The stand of an optical table is bolted together on site. Inside its hollow legs no spanner can reach, so something there has to receive the bolts.

1. Two M12 x 30 bolts come through the leg's wall, on a vertical line, 104 mm apart. Between them, on the same line, the wall has two 13.5 mm holes for plug welds, 40 mm apart.
2. They clamp a 2.5 mm washer, an 8 mm end plate and the 5 mm wall.
3. The leg's bore is 190 mm square. A second joint like this sits at the same height on the next face.
4. The joint carries 390 N·m of bending in the vertical plane, or 480 N·m of twist about the tie bar.
5. The wall must not dish under the bolts.
6. Volume: 2,400 a year.

One plate with two threads replaces two loose nuts and stiffens the wall as well. Two plug welds through the wall hold it, so it cannot drop into the leg. While they are made, two slave bolts locate the plate and shield its threads. The welds are dressed flush, so that the end plate lies flat. The nut plate is laser-cut from S235, then drilled and tapped M12 in a jig, because a laser does not cut threads.

The bending pulls one bolt with 390,000 / 104 = 3,750 N. The plate is 12 mm thick, which gives a full bolt diameter of thread. Of the 30 mm bolt, 15.5 mm is taken up by washer, end plate and wall. It therefore fills the thread and stands 2.5 mm out behind.

At 70 x 160 mm the plate reaches 28 mm beyond each bolt, so it spreads the pull. Over the same width it is (12/5)³ = 14 times as stiff as the wall alone. It takes 35 mm to each side of the face's middle, which leaves the next face free for its own plate.

The part in OpenSCAD (millimetres):

```openscad
// Nut plate.

$fn = 96;

CAP_R = 8;
BOLT_D = 12;
BOLT_SPAN = 104;
// tapped for the bolts, and stiffens the leg's wall
NUT_PLATE_W = 70;
NUT_PLATE_H = 160;
NUT_PLATE_T = 12;

module rounded_rectangle(width, length, radius) {
    offset(r = radius)
        square([width - 2 * radius, length - 2 * radius], center = true);
}

linear_extrude(height = NUT_PLATE_T)
    difference() {
        rounded_rectangle(NUT_PLATE_W, NUT_PLATE_H, CAP_R);
        for (way = [-1, 1])
            translate([0, way * BOLT_SPAN / 2])
                circle(d = BOLT_D);
    }
```
